On a lifting robot, three ball screws, which turn but don't rise, reach up through a moving carrier plate. Each needs a cover that also takes the heads of the screws clamping the nut's housing under the plate.

Heights are from the plate's top, with the lift down.

- Ball screw: 32 mm across, standing 25.4 mm above the plate, and 2 mm more if the lift overruns downwards.
- Plate: 44 mm hole for the screw, and four 9 mm holes on a 65 mm circle, at 45 degrees to the line to the turntable's axis.
- Clamping: M8 × 80 screws, with 34.6 mm of plate under the part and 20 mm of thread in the housing. A hard stop, with the lift driven down onto its buffers, pulls the joint with about 10 kN, a third of the drive's 30 kN peak.
- Turntable gear: 474 mm over its teeth, its axis 280.5 mm away, turning beside the part.
- A fixed lid's opening, 61 mm from the screw's axis on the outer side, which the part passes through.
- Platform: underside at 45 mm.
- 600 a year.

I turn this cap from 6061 bar, as a thick cup of 116 mm with a 44 mm bore like the plate's. Its edge then passes the lid with 3 mm to spare.

The height is 36.6 mm. Under a 3 mm roof that leaves 8 mm above the ball screw, or 6 mm in an overrun, and 8 mm from the cap to the platform.

The wall between bore and rim takes the four M8 screws. Their heads sink 9 mm into counterbores, so nothing stands up towards the platform. With 27.6 mm of cap and 34.6 mm of plate under the head, an 80 mm screw still has almost 18 mm in the housing's thread.

A full disc would run into the turntable's teeth, since 280.5 - 237 leaves only 43.5 mm. The mill therefore cuts that side back to a 239.5 mm radius round the turntable's axis, 2.5 mm clear of the teeth.

The model, in CadQuery:

```python
"""Screw cap."""

import math
import cadquery as cq


def polar(radius, angle, centre=(0, 0)):
    return (centre[0] + radius * math.cos(math.radians(angle)), centre[1] + radius * math.sin(math.radians(angle)))


def bolt_circle(diameter, count, start=0, centre=(0, 0)):
    return [polar(diameter / 2, start + 360 * k / count, centre) for k in range(count)]


T_FRAME = 4.76
T_ARM = 15.88
CLEAR = {3: 3.4, 4: 4.5, 5: 5.5, 6: 6.6, 8: 9, 10: 11}
COUNTERBORE = {6: (11, 7), 8: (14.5, 9), 10: (17.5, 11)}  # diameter and depth
LEAD = 0.5  # lead-in chamfer
HEIGHT = 300
MODULE, RING_TEETH = 3, 156
GEAR_TEETH = 31
RING_H = 35
RING_STEP = 5
RING_TIP = MODULE * (RING_TEETH + 2)
SCREW_R = MODULE * (RING_TEETH + GEAR_TEETH) / 2
FRAME_Z = HEIGHT - T_FRAME - T_ARM
FLANGE_T = 5
FLANGE_Z = FRAME_Z - FLANGE_T
CARRIER_TOP = FLANGE_Z - RING_H - RING_STEP
CAP_D, CAP_TOP = 116, 271
NUT_CIRCLE = 65
NUT_PASSAGE = 44
CAP_ROOF = 3

CAP_SCREWS = bolt_circle(NUT_CIRCLE, 4, 45)
CAP_H, CAP_RELIEF = CAP_TOP - CARRIER_TOP, RING_TIP / 2 + 2.5

passage = cq.Workplane("XY").circle(NUT_PASSAGE / 2).extrude(CAP_H - CAP_ROOF)
relief = cq.Workplane("XY").center(0, SCREW_R).circle(CAP_RELIEF).extrude(CAP_H)

cap = (
    cq.Workplane("XY")
    .circle(CAP_D / 2)
    .extrude(CAP_H)
    .faces(">Z")
    .edges()
    .chamfer(LEAD)
    .cut(passage)
    .cut(relief)  # clears the ring's teeth
    .faces(">Z")
    .workplane(origin=(0, 0, CAP_H))
    .pushPoints(CAP_SCREWS)
    .cboreHole(CLEAR[8], *COUNTERBORE[8])
)

result = cap
```
